The lower half of a sloping operator's console; 60 a year. Side view: y runs up along the underside from its front edge, z square to it, x from the middle.

- Two legs, 25 mm square, come from below at x ±142, y 16. The underside slopes 16° to the level, and the legs are cut to match.
- The upper half is a hood, 313 mm wide inside. Its face runs from (-27, 36) to (177, 68). Its 1.5 mm front and rear sheets lean forward at 53° to the underside and reach it at y 0 and 228.
- Hood screws: M5 through each side at (25.5, 24) and (144, 42.5).
- A touch screen hangs 27 mm below the face, and a stop button beside it is pressed hard by hand.
- Two 5 mm leads enter from below through an M20 gland at x 88, y 65.
- Wet hands and cloths.

The hood already closes the top, front and rear, so this piece needs only a floor and two side walls. It is a channel in 2 mm stainless 304, laser cut with two folds, and can be welded to the legs.

It is 312.4 mm wide, which leaves 0.3 mm a side inside the hood. The side walls follow the hood's outline. They stay back at least 0.5 mm from its front sheet, 0.5 mm from its rear sheet at the top, narrowing to 0.2 mm at the foot, and 2.4 mm (front) to 1.6 mm (rear) from its face, so the hood goes on along its own slope without catching. They rise about 33 mm at the front and 65 mm at the rear.

The hood's screws need thread in a thin wall that cannot be reached once closed. Each side therefore has two 7 mm holes for M5 rivet nuts, countersunk so that the nuts' heads do not stand out into the 0.3 mm gap.

A 20.4 mm hole at x 88, y 65 takes the gland. It opens downward, so water on the console does not run in.

CAD program (OpenSCAD, mm):

```openscad
// Console box. The underside lies on z = 0 with y up its slope; the side walls follow the inside of the hood.

$fn = 96;
eps = 0.01;

LEAD = 0.5;  // play inside the hood, and the straight edge above each fold
BEND_R = [[1.5, 1.5], [2, 2], [3, 4], [4, 6], [6, 12]];  // inside radius by sheet thickness
TUBE_WALL = 1.5;
RIVET_NUT_D = 7;
RIVET_NUT_HEAD = 8;
CONSOLE_W = 316;
CONSOLE_Y = 22;
CONSOLE_Z = 756;
FACE_L = 207;
FACE_SLOPE = 25;
LIP_SLOPE = 37;
LIP_L = 45;
BACK_L = 85;
HOOD_T = 1.5;
SKIRT_SCREW_Y = [50, 170];
SKIRT_SCREW_DOWN = 20;
BOX_T = 2;
BOX_GAP = 0.3;
BOX_HOLE = 20.4;
BOX_HOLE_AT = [88, 65];  // the leads rise between the screen and the stop button's contacts

function polar(length, degrees, start = [0, 0]) = start + length * [cos(degrees), sin(degrees)];

FACE_FRONT = [CONSOLE_Y, CONSOLE_Z];
FACE_BACK = polar(FACE_L, FACE_SLOPE, FACE_FRONT);
UNDER_FRONT = polar(LIP_L, -LIP_SLOPE, FACE_FRONT);
UNDER_BACK = polar(BACK_L, -LIP_SLOPE, FACE_BACK);
UNDER_SLOPE = atan2(UNDER_BACK[1] - UNDER_FRONT[1], UNDER_BACK[0] - UNDER_FRONT[0]);
BOX_W = CONSOLE_W - 2 * (HOOD_T + BOX_GAP);

// A point of the console's side view, seen along and square to the underside.
function in_box(p) = [
    (p - UNDER_FRONT) * polar(1, UNDER_SLOPE),
    (p - UNDER_FRONT) * polar(1, UNDER_SLOPE + 90)
];

BOX_SCREWS = [
    for (y = SKIRT_SCREW_Y)
        in_box(polar(SKIRT_SCREW_DOWN, FACE_SLOPE - 90, polar(y, FACE_SLOPE, FACE_FRONT)))
];

t = BOX_T;
r = lookup(BOX_T, BEND_R);
room = HOOD_T + lookup(HOOD_T, BEND_R) + LEAD;
lean = LIP_SLOPE + UNDER_SLOPE;
length = norm(UNDER_BACK - UNDER_FRONT);
front = (HOOD_T + LEAD) / sin(lean);
back = length - (HOOD_T + LEAD) / sin(lean);
back_heel = back - (r + t) / tan(lean);
drop = room / sin(FACE_SLOPE + LIP_SLOPE);

// Rectangle standing on y = 0 with its two lower corners rounded.
module trough(w, h, r) {
    hull() {
        for (x = [r - w / 2, w / 2 - r])
            translate([x, r]) circle(r);
        translate([-w / 2, r]) square([w, h - r]);
    }
}

// Sheet with two square bends: the web lies on x, the legs run along y.
module channel_section(w, leg, t) {
    bend = lookup(t, BEND_R);
    difference() {
        trough(w, leg, bend + t);
        translate([0, t]) trough(w - 2 * t, leg, bend);
    }
}

// Outline seen from the side: the folds end at the heel, the walls lean with the hood.
module side_outline() {
    polygon([
        [front, -eps],
        [back_heel, -eps],
        [back_heel, r + t + LEAD],
        polar(BACK_L - drop, 180 - lean, [back, 0]),
        polar(LIP_L - drop, 180 - lean, [front, 0]),
        [front, r + t + LEAD]
    ]);
}

// Countersunk hole down from z = 0.
module nut_seat() {
    sink = (RIVET_NUT_HEAD - RIVET_NUT_D) / 2;
    rotate_extrude()
        polygon([
            [0, -2 * TUBE_WALL],
            [RIVET_NUT_D / 2, -2 * TUBE_WALL],
            [RIVET_NUT_D / 2, -sink],
            [RIVET_NUT_HEAD / 2 + eps, eps],
            [0, eps]
        ]);
}

difference() {
    intersection() {
        translate([0, length / 2, 0])
            rotate([90, 0, 0])
                linear_extrude(length + 2 * LIP_L, center = true)
                    channel_section(BOX_W, BACK_L, t);
        rotate([90, 0, 90])
            linear_extrude(BOX_W + 2, center = true)
                side_outline();
    }

    for (side = [-1, 1], p = BOX_SCREWS)
        translate([side * BOX_W / 2, p[0], p[1]])
            rotate([0, side * 90, 0])
                nut_seat();

    translate([BOX_HOLE_AT[0], BOX_HOLE_AT[1], -1])
        cylinder(h = t + 2, d = BOX_HOLE);
}
```
